Joint wanted between a spring balancer's pull rod and the crank pin of a robot's arm. The load is always a pull. It swings between about 7 and 33 kN with each arm movement, for years, so the joint must never unscrew.

Take the crank pin's axis as zero. A bought bronze bush, 45 × 53 and 36 long, runs on the pin; your part holds it. The pin leaves 40.5 mm between its side faces. The rod comes in square to the pin. It is 36 in diameter up to a shoulder at 85 from zero. From there a 24 mm end goes on to 45; it is plain for the first 6 mm and then threaded M24. The rod's material can be drilled. Dust and oil mist are present. One per robot, 120 a year.

C45 flat bar gives two parallel faces, so the eye is milled from it, 36 thick. That matches the bush and leaves 4.5 mm of play on the pin.

The head is 80 wide round a 53 bore, with 13.5 mm of metal at the sides and the end. Both sides together are 972 mm², so 33 kN stresses them to 34 MPa, moderate for a load that repeats for years. From there the eye tapers to 44 at the rod's shoulder.

A 25 mm recess, 9 deep, swallows the plain part of the rod's end, so the shoulder can pull up tight against the eye. Behind it 31 mm of M24 thread engage. The thread is cut 33 deep. That clears the rod's end by 2 mm and leaves 2.7 mm of metal between the point of its drill and the bush's bore. With a thread only 3 mm deeper, the point would break 0.3 mm into the bore.

Tightness alone isn't trusted to hold. Once the rod is tight, a 6 mm hole is reamed through eye and rod, 55 from the pin, for a cross pin.

CAD program (CadQuery, mm):

```python
"""Rod eye."""

import cadquery as cq

PITCH = 3
LEAD = 0.6  # lead-in chamfer

CRANK_PIN_D = 45
EYE_NECK = 85
EYE_BUSH = (CRANK_PIN_D, 53, 36)
ROD_THREAD = (24, -EYE_NECK + 6, -EYE_NECK + 40)
EYE_PIN_D, EYE_PIN_AT = 6, ROD_THREAD[2] - 10  # reamed through eye and rod once they are tight
EYE_OUTLINE = [(22, -EYE_NECK), (40, -20), (40, 40), (-40, 40), (-40, -20), (-22, -EYE_NECK)]
EYE_RELIEF = (25, 9)  # diameter, depth
EYE_TAP = (24, 33)  # the drill's point stops 2.7 short of the bush's bore

eye = (
    cq.Workplane("XY")
    .workplane(offset=-EYE_BUSH[2] / 2)
    .polyline(EYE_OUTLINE)
    .close()
    .extrude(EYE_BUSH[2])
    .edges("|Z exc (<Y or >Y)")
    .fillet(60)
    .edges("|Z and >Y")
    .fillet(39)
)

# bore for the bush, with a lead-in chamfer at its mouth
eye = (
    eye.faces(">Z")
    .workplane(origin=(0, 0, 0))
    .hole(EYE_BUSH[1])
    .faces(">Z")
    .edges(cq.selectors.RadiusNthSelector(0))
    .chamfer(LEAD)
)

# relief in the neck
d, depth = EYE_RELIEF
relief = (
    cq.Workplane("XY", origin=(0, -EYE_NECK, 0))
    .polyline([(0, 0), (d / 2, 0), (d / 2, depth), (0, depth + 0.3 * d)])
    .close()
    .revolve(360, (0, 0, 0), (0, 1, 0))
)

# thread for the rod, and its drill's hole
d, depth = EYE_TAP
core, deep = d - PITCH, depth + 2.5 * PITCH
tap = (
    cq.Workplane("XY", origin=(0, EYE_RELIEF[1] - EYE_NECK, 0))
    .polyline([
        (0, 0),
        (d / 2, 0),
        (d / 2, depth),
        (core / 2, depth),
        (core / 2, deep),
        (0, deep + 0.3 * core),
    ])
    .close()
    .revolve(360, (0, 0, 0), (0, 1, 0))
)

eye = eye.cut(relief).cut(tap)
eye = eye.faces(">Z").workplane(origin=(0, EYE_PIN_AT, 0)).hole(EYE_PIN_D)

result = eye
```
